Design the tray in a spraying drone's tail. It stiffens a 3 mm floor plate, carries the tail cover and keeps a power board dry among leaking hoses.

Datum: x from the centreline, y aft, z up from the plate. A deck closes the top at z 55; its edge runs through (±136, 262) and (±118, 315). The plate's edge runs through (±136, 324) and (±60, 344), and it has holes for the tray's screws at (±95, 255) and (±95, 315).
- Board: 134 x 52 mm, centre y 270, underside z 16, holes at x ±61, y 255 and 285. Its plugs are reached from the battery bay, ahead of y 234. The battery plug pushes down with 100 N at x ±18, y 251.5.
- Leads leave through rubber seals: y 245 to 293 at each side, x -25 to 57 aft.
- Cover: M3 threads at (±48, 375, 81.5) and (±152, 285, 87.5), driven from below. Skirt outline: (178, 290), (177, 338), (170, 358), (152, 374), (52, 408).
- Camera bracket screws: (±12, 285), from below. The camera's lead comes up through a grommet in a 14 mm hole at (45, 330).
- Keep clear: side arm sockets, 52 wide, crossing (±178, 225) at 20°; tail tube, 40 across, axis z 47 at y 400, rising aft at 7.5°; its foot, |x| < 26, y 302 to 324; the socket on that foot, as wide, to y 379, with screw heads almost down to the plate as far as y 337.

3,000 a year.

One piece must stiffen, insulate and seal, so I mould it in PA6-GF30, with 1° of draft on the main walls. The outer wall is 4 mm at the foot and about 2 mm at the top. A 2 mm floor carries a grid of 2 mm ribs, 10 mm high.

The dry box is a second wall inside the tray, at x ±85 and y 298.5. It stops 2.8 mm below the deck, which leaves room for a foam gasket. Three notches take the lead seals, and a window in the front wall reaches the board's plugs. A rubber plug shuts the window. The ribs have no gaps, so a drain hole empties only the cell in which it stands. With just the four at (±112, 337) and (±78, 350), the other closed cells outside the box would hold leaked liquid up to 10 mm deep. Each of them therefore has a 4 mm hole of its own, which makes 38 in all. The foremost cells beside the arm sockets are open at the front and need none.

Fourteen of the holes lie over the plate. I ask the plate's designer for 5 mm holes below them, at (±90, 246), (±90, 270), (±112, 270), (±112, 300), (±78, 307), (±45, 307) and (±55, 320). The middle cell is open to the plate round the tail tube's foot, so there the plate alone needs a 5 mm hole, at (0, 332). These fifteen cells drain only once the plate has its holes.

The board stands on four bosses. Two extra posts at x ±8, y 255 back it up beside the battery's pins, so that it doesn't bend under the 100 N.

Four hollow posts rise to the cover. A screwdriver passes up their 7.5 mm bores, and the 3.8 mm holes at the top give the M3 screws play for the shrinkage of both mouldings. Tray and camera bracket are held by tapping screws in bosses on the floor.

The model, in CadQuery:

```python
"""Rear section. z counts from the ground: the plate's top, z 0 in the brief, is at 552.5."""

from math import radians, tan
import cadquery as cq


def tand(angle):
    return tan(radians(angle))


SIDES = (1, -1)
DRAFT = 1  # on moulded faces
AXIS_Z = 580  # of the side arms and the rails
BODY_X = 178  # half the width over the rails
RAIL_H = 55
RAIL_LOW, RAIL_TOP = AXIS_Z - RAIL_H / 2, AXIS_Z + RAIL_H / 2
EAR_Y = 128  # where floors and decks end along the rails
REAR_Y = 234  # inner edge of the section
BAY_X = 120  # half the width of the battery bay
SECTION_WALL, TRAY_Z = 4, RAIL_LOW + 2  # at the foot; the top of a section's own floor
RIB_T, RIB_H = 2, 12
RIB_XS, RIB_YS = (30, 61, 95, 129), range(195, 376, 30)
NOTCH_Y, FLOOR_END_Y = 386, 344  # the wall's notch for an end arm begins 2 behind the first; the floor plate ends at the second
TRAY_SCREWS, DRAINS = [(95, 255), (95, 315)], [(112, 337), (78, 350)]
# One for each other closed rib cell outside the tail's box: over 5 mm holes in the floor plate, and beyond the plate's edge
PLATE_DRAINS = [(90, 246), (90, 270), (112, 270), (112, 300), (78, 307), (45, 307), (55, 320)]
EDGE_DRAINS = [(150, 270), (150, 305), (150, 330), (90, 340), (45, 355), (112, 360), (145, 355), (45, 390), (78, 384), (100, 379.5)]
BOSS_D, BOSS_H = 7.5, 16
TOWER_BORE, TOWER_WALL, TOWER_TOP, TOWER_HOLE = 7.5, 2.2, 3, 3.8  # hollow posts for the cover screws, with play for the shrinkage of both mouldings
CAMERA_PORT = (45, 330)  # for leads
SMALL_PORT_D = 14
SHOE_YS = (302, 324)
FOAM_GAP = 2.8
FOAM_W = 6
BOX_X, BOX_END, BOX_TOP, BOX_WALL, BOX_R, BOX_DRAFT = 85, 298.5, RAIL_TOP - FOAM_GAP, 2, 3, 0.6  # the middle of the wall, and its top
SIDE_NOTCH, END_NOTCH, NOTCH_LOW, NOTCH_LEAN = (-25, 23), (-25, 57), 574.5, 5  # for the rubber seals that take the leads through the wall
SWEEP = 20  # of the side arms in plan
ROOT_Y = 225  # where a side arm leaves the body
SOCKET_W = 52
SOCKET_L = 55
SIDE_SOCKET_S = -33
PLAN = [(BODY_X, 290), (BODY_X - 1, 338), (170, 358), (152, 374), (52, 408)]
TOWERS = [(48, 375, 634), (152, 285, 640)]  # x, y, top
NOSE_Y = 418
BOARD_L = 134
BOARD_HOLES = [(RIB_XS[1] * a, 15 * b) for a in SIDES for b in SIDES]
BOARD_Y = 270
BOARD_Z = RAIL_LOW + BOSS_H
HATCH_X, HATCH_Z, HATCH_H = BOARD_L / 2 + 2, BOARD_Z - 2, 31  # a board's plugs are reached from the tank's or battery's bay
CAMERA_SCREW_X = 12
CAMERA_BOSS_Y = 285
PILOT_35 = 2.8  # for ST 3.5 screws
PILOT_29 = 2.3  # for ST 2.9 screws

SOCKET = cq.Location((BODY_X, ROOT_Y, 0), (0, 0, 1), SWEEP) * cq.Location((SIDE_SOCKET_S, 0, 0))


def both_sides(points):
    return [(side * x, y) for x, y in points for side in SIDES]


def symmetric(half):
    """A closed outline from its right half."""
    return [*half, *((-x, y) for x, y in reversed(half))]


def socket_plan(points):
    """Points on a side arm's socket, as they lie in the plan of a section."""
    return [(SOCKET * cq.Location((s, across, 0))).toTuple()[0][:2] for s, across in points]


def inset(points, distance):
    """The outline moved inward, with its corners kept sharp."""
    flat = [cq.Vector(x, y, 0) for x, y in points]
    turn = 1 if sum(a.cross(b).z for a, b in zip(flat, [*flat[1:], flat[0]])) > 0 else -1
    moved = []
    for a, b, c in zip([flat[-1], *flat], flat, [*flat[1:], flat[0]]):
        m, n = (cq.Vector(0, 0, turn).cross(d).normalized() for d in (b - a, c - b))
        moved.append((b + (m + n) * (distance / (1 + m.dot(n)))).toTuple()[:2])
    return moved


def pad(points, z0, z1, draft):
    """A block on an outline from z0 to z1; it narrows on the way by the draft."""
    return (
        cq.Workplane(origin=(0, 0, z0))
        .polyline(points).close()
        .workplane(offset=z1 - z0)
        .polyline(inset(points, abs(z1 - z0) * tand(draft))).close()
        .loft(ruled=True)
    )


def rod(d, z0, z1, centres, draft=0):
    """Round bosses or holes from z0 to z1, d across at z0."""
    height = abs(z1 - z0)
    start, direction = cq.Vector(0, 0, 0), cq.Vector(0, 0, 1 if z1 > z0 else -1)
    if draft:
        solid = cq.Solid.makeCone(d / 2, d / 2 - height * tand(draft), height, start, direction)
    else:
        solid = cq.Solid.makeCylinder(d / 2, height, start, direction)
    return cq.Workplane(origin=(0, 0, z0)).pushPoints(centres).eachpoint(lambda loc: solid.moved(loc), True)


def hatch_outline(grow=0):
    """The opening in a section's inner wall, from its sill."""
    return (
        cq.Sketch()
        .push([(0, HATCH_H / 2)])
        .rect(2 * (HATCH_X + grow), HATCH_H + 2 * grow)
        .reset()
        .vertices()
        .fillet(4 + grow)
    )


def box_plan(grow, start=0):
    """Round the middle of a dry box's wall; start is measured from the section's inner edge."""
    first, last = REAR_Y + start, BOX_END + grow
    return (
        cq.Sketch()
        .push([(0, (first + last) / 2)])
        .rect(2 * (BOX_X + grow), last - first)
        .reset()
        .vertices(">Y")
        .fillet(BOX_R + grow)
    )


def box_block(grow, foot_grow, start=0):
    """A dry box's outline, drafted from its top to the floor."""
    foot = box_plan(foot_grow, start).moved(cq.Location((0, 0, TRAY_Z - BOX_TOP)))
    return cq.Workplane(origin=(0, 0, BOX_TOP)).placeSketch(box_plan(grow, start), foot).loft(ruled=True)


def notch(span):
    """A notch in that wall, which narrows downward."""
    first, last = span
    lean = (BOX_TOP - NOTCH_LOW) * tand(NOTCH_LEAN)
    return (
        cq.Workplane("XZ")
        .polyline([(first, BOX_TOP), (first + lean, NOTCH_LOW), (last - lean, NOTCH_LOW), (last, BOX_TOP)])
        .close()
        .extrude(BOX_WALL, both=True)
        .edges("|Y and <Z")
        .fillet(3)
    )


# The foot of the section's wall, just inside the cover's skirt
plan = inset(symmetric([(BODY_X, REAR_Y - 4), *PLAN]), 4)
shoe_x = SOCKET_W / 2 + 1.5
board_bosses = [(x, BOARD_Y + y) for x, y in BOARD_HOLES]
# For screws through the floor: the section's own and the camera bracket's
belly_bosses = both_sides(TRAY_SCREWS + [(CAMERA_SCREW_X, CAMERA_BOSS_Y)])

tray = pad(plan, RAIL_LOW, RAIL_TOP, DRAFT)
tray = tray.cut(pad(inset(plan, SECTION_WALL - RAIL_H * tand(DRAFT)), RAIL_TOP, TRAY_Z, DRAFT))

rib_rise = RAIL_LOW + RIB_H - TRAY_Z
rib_ys = [y for y in RIB_YS if y > REAR_Y + 10]
ribs = (
    cq.Workplane(origin=(0, 0, TRAY_Z))
    .pushPoints(both_sides([(x, (REAR_Y + NOSE_Y) / 2) for x in RIB_XS]))
    .rect(RIB_T, NOSE_Y - REAR_Y)
    .extrude(rib_rise, taper=DRAFT)
)
ribs = ribs.union(
    cq.Workplane(origin=(0, 0, TRAY_Z))
    .pushPoints([(0, y) for y in rib_ys if y < SHOE_YS[0]])
    .rect(2 * BODY_X, RIB_T)
    .extrude(rib_rise, taper=DRAFT)
)
ribs = ribs.union(
    cq.Workplane(origin=(0, 0, TRAY_Z))
    .pushPoints(both_sides([((RIB_XS[0] + BODY_X) / 2, y) for y in rib_ys if y >= SHOE_YS[0]]))
    .rect(BODY_X - RIB_XS[0], RIB_T)
    .extrude(rib_rise, taper=DRAFT)
)
ribs = ribs.intersect(
    cq.Workplane(origin=(0, 0, RAIL_LOW)).polyline(inset(plan, SECTION_WALL / 2)).close().extrude(RAIL_H)
)
tray = tray.union(ribs)

# room for the sockets, the rails and the leads beside them
clear = socket_plan([(-1.5, SOCKET_W / 2 + 1.5), (SOCKET_L + 9, SOCKET_W / 2 + 1.5)])
room = pad(
    [*clear, (BODY_X + 30, EAR_Y), (BAY_X - 8, EAR_Y), (BAY_X - 8, clear[0][1] + 4)],
    RAIL_TOP + 1, RAIL_LOW, DRAFT,
)
tray = tray.cut(room).cut(room.mirror("YZ"))

shoe_first, shoe_last = SHOE_YS[0] - 1.5, FLOOR_END_Y - 5
tray = tray.cut(
    cq.Workplane(origin=(0, (shoe_first + shoe_last) / 2, RAIL_LOW))
    .rect(2 * shoe_x, shoe_last - shoe_first)
    .extrude(TRAY_Z - RAIL_LOW)
    .edges("|Z")
    .fillet(2)
)
tray = tray.cut(
    cq.Workplane("XZ", origin=(0, NOTCH_Y + 2, 0))
    .polyline([(-24, RAIL_TOP + 1), (-21.5, 577), (21.5, 577), (24, RAIL_TOP + 1)])
    .close()
    .extrude(-(NOSE_Y - NOTCH_Y - 2))
    .edges("|Y and <Z")
    .fillet(16)
)

# the dry box
spread = (BOX_TOP - TRAY_Z) * tand(BOX_DRAFT)
box = box_block(BOX_WALL / 2, BOX_WALL / 2 + spread, SECTION_WALL / 2 + 0.4)
box = box.cut(box_block(-BOX_WALL / 2, -BOX_WALL / 2 - spread))
for side in SIDES:
    box = box.cut(notch(SIDE_NOTCH).rotate((0, 0, 0), (0, 0, 1), 90).translate((side * BOX_X, BOARD_Y, 0)))
box = box.cut(notch(END_NOTCH).translate((0, BOX_END, 0)))
tray = tray.union(box)
tray = tray.cut(
    cq.Workplane(origin=(0, 0, BOX_TOP)).placeSketch(box_plan(FOAM_W / 2 + 1)).extrude(RAIL_TOP - BOX_TOP)
)

# The hatch narrows toward the board
hatch_end = hatch_outline(-(SECTION_WALL + 1) * tand(DRAFT)).moved(cq.Location((0, 0, -40 - SECTION_WALL - 1)))
tray = tray.cut(
    cq.Workplane("XZ", origin=(0, REAR_Y - 40, HATCH_Z))
    .placeSketch(hatch_outline(40 * tand(DRAFT)), hatch_end)
    .loft(ruled=True)
)

for x, y, top in TOWERS:
    tray = tray.union(rod(TOWER_BORE + 2 * TOWER_WALL, top, TRAY_Z, both_sides([(x, y)]), -DRAFT))
    tray = tray.cut(rod(TOWER_HOLE, top, top - TOWER_TOP, both_sides([(x, y)])))
tray = tray.union(rod(BOSS_D - 0.5, BOARD_Z, TRAY_Z, board_bosses, -DRAFT))
tray = tray.cut(rod(PILOT_29 + 0.1, BOARD_Z, TRAY_Z + 1, board_bosses, 0.5))
# posts under the board take the push of the battery's plug
tray = tray.union(rod(4, BOARD_Z, TRAY_Z, both_sides([(8, RIB_YS[2])]), -DRAFT))
tray = tray.union(rod(BOSS_D, TRAY_Z, RAIL_LOW + RIB_H, belly_bosses, DRAFT))

# What opens toward the belly: the cover towers and the pilot holes
for x, y, top in TOWERS:
    tray = tray.cut(rod(TOWER_BORE, top - TOWER_TOP, RAIL_LOW - 1, both_sides([(x, y)]), -DRAFT))
tray = tray.cut(rod(PILOT_35 + 0.1, RAIL_LOW - 1, RAIL_LOW + 10.6, belly_bosses, 0.5))
tray = tray.cut(rod(SMALL_PORT_D, RAIL_LOW, TRAY_Z, [CAMERA_PORT]))
tray = tray.cut(rod(4, RAIL_LOW, TRAY_Z, both_sides(DRAINS + PLATE_DRAINS + EDGE_DRAINS)))

result = tray
```
